Design the piece between a ball nut and the lifting frame above it. It rises with the nut and doesn't turn. Heights are from the top face of the nut's flange.

Below: the flange is 80 mm, cut to 62 mm across two flats, with six holes for M8 on a 65 mm circle: three at each round end, 45° apart, the middle ones at 0° and 180°. The nut's body, 50 mm in diameter, stands 40 mm up from it. The 32 mm screw passes right through.

Above: a spherical bearing, 40 bore, 68 outside, 19 high, whose inner ring must rest at 79.0 mm and be held centred. The frame's plate has its top at 107 mm. Two shoulder screws, 8 mm with a 30 mm shoulder and M6 thread, pass through it on an 82 mm circle, at 90° and 270°, and their heads must stay 0.5 mm clear of it.

Beside: at 180°, the face of a fixed proximity sensor stands 41.5 mm from the axis, 48 mm up when the lift is down. It must see metal within 2 mm until the nut's flange has risen past it. From 55 mm up, the frame's ribs leave 100 mm between them.

Thrust is 13.8 kN at most in normal work, torque 12 N m; against a stop the drive can reach 19.8 kN and 17 N m, upward at the top stop and downward at the bottom one. 300 a year.

The upward thrust is plain compression round a screw, which suits a turned tube. I take 6061: at the smallest face, under the bearing's inner ring, 19.8 kN over 1,570 mm² is under 13 MPa.

- The body is 82 mm in diameter, which passes the sensor at 0.5 mm, with a 50.1 mm socket, 42 deep, over the nut. A 34 mm bore clears the screw.
- Six M8 threads, 17 mm deep, take the nut's screws from below.
- A raised land, 60 mm across and 1.5 high, carries the bearing's inner ring at 79.0 mm and keeps the outer ring free to tilt.
- The 40.02 mm spigot is a light press in the ring. Its wall is only 3 mm, but it just centres; the land takes the thrust.
- The top 18 mm widens to 94 mm, because M6 threads on an 82 mm circle would break out of the body.

The shoulder screws seat at 77.5 mm, which leaves the 0.5 mm asked for.

The bottom stop is the weak spot. There the frame is held while the nut pulls down, and the two shoulder screws take the 19.8 kN. Some 8 mm of engaged M6 thread gives about 100 mm² of 6061 in shear: 100 MPa if both screws share evenly, but near 200 if one takes up first, and 6061-T6 yields in shear at about 160. So the drive's downward force must be limited to 5 kN, which one screw bears at 50 MPa. Lowering needs less, since the weight helps.

The part in CadQuery (millimetres):

```python
"""Nut carrier. Bolted to the ball nut; the inner ring of the spherical bearing, here called the gimbal, is pressed on its spigot, down to the land.

The part's z = 0 is the top face of the nut's flange; names that end in _Z are heights above the floor.
"""

import math
import cadquery as cq

DECK_Z = 228
LEAD_IN = 0.5
FRAME_T = 9.53
FRAME_Z = DECK_Z - FRAME_T
SEAT_Z = FRAME_Z + 0.5  # the gimbal's seat in the frame's plate, faced 0.5 deep after welding
NUT_Z, NUT_D, NUT_L, NUT_FLANGE, NUT_CIRCLE = 109, 50, 52, (80, 12), 65  # SFU3205
NUT_ANGLES = (-45, 0, 45, 135, 180, 225)
GIMBAL = (40, 68, 19)
CARRIER_D, CARRIER_BORE, CARRIER_COLLAR, CARRIER_TAPS = 82, 34, (94, 18), ((8, 17), (6, 13))
CARRIER_LAND, CARRIER_SPIGOT, CARRIER_CIRCLE = (60, 1.5), (GIMBAL[0] + 0.02, 16), 82
CARRIER_Z = NUT_Z + NUT_FLANGE[1]
CARRIER_L = SEAT_Z - GIMBAL[2] - CARRIER_LAND[1] - CARRIER_Z
PITCH = {3: 0.5, 4: 0.7, 5: 0.8, 6: 1, 8: 1.25, 10: 1.5, 16: 2}
UP, DOWN = 1, -1


def circle_of(d, angles, at=(0, 0)):
    """Points on a bolt circle."""
    return [(at[0] + d / 2 * math.cos(math.radians(a)), at[1] + d / 2 * math.sin(math.radians(a))) for a in angles]


def blind_taps(places, z, way, d, depth):
    """Tapped holes up or down from these places at this height, drilled three pitches deeper; to be cut from the part."""
    start = cq.Workplane("XY", origin=(0, 0, z)).pushPoints(places)
    threads = start.circle(d / 2).extrude(way * depth)
    drills = start.circle((d - PITCH[d]) / 2).extrude(way * (depth + 3 * PITCH[d]))
    return threads.union(drills)


CARRIER_SCREW_AT = circle_of(CARRIER_CIRCLE, (90, 270))
NUT_SCREW_AT = circle_of(NUT_CIRCLE, NUT_ANGLES)
CARRIER_SOCKET = (NUT_D + 0.1, NUT_L - NUT_FLANGE[1] + 2)
CARRIER_TOP = CARRIER_L + CARRIER_LAND[1] + CARRIER_SPIGOT[1]

collar = cq.Workplane("XY", origin=(0, 0, CARRIER_L)).circle(CARRIER_COLLAR[0] / 2).extrude(-CARRIER_COLLAR[1])
land = cq.Workplane("XY", origin=(0, 0, CARRIER_L)).circle(CARRIER_LAND[0] / 2).extrude(CARRIER_LAND[1])
spigot = cq.Workplane("XY").circle(CARRIER_SPIGOT[0] / 2).extrude(CARRIER_TOP)
bore = cq.Workplane("XY").circle(CARRIER_BORE / 2).extrude(CARRIER_TOP)
socket = cq.Workplane("XY").circle(CARRIER_SOCKET[0] / 2).extrude(CARRIER_SOCKET[1])

carrier = (
    cq.Workplane("XY")
    .circle(CARRIER_D / 2)
    .extrude(CARRIER_L)
    .union(collar)
    .union(land)
    .union(spigot)
    .faces(">Z")
    .edges()
    .chamfer(LEAD_IN)
    .cut(bore)
    .cut(socket)
    .faces("<Z")
    .edges()
    .chamfer(LEAD_IN)
    .cut(blind_taps(NUT_SCREW_AT, 0, UP, *CARRIER_TAPS[0]))
    .cut(blind_taps(CARRIER_SCREW_AT, CARRIER_L, DOWN, *CARRIER_TAPS[1]))
)

result = carrier
```
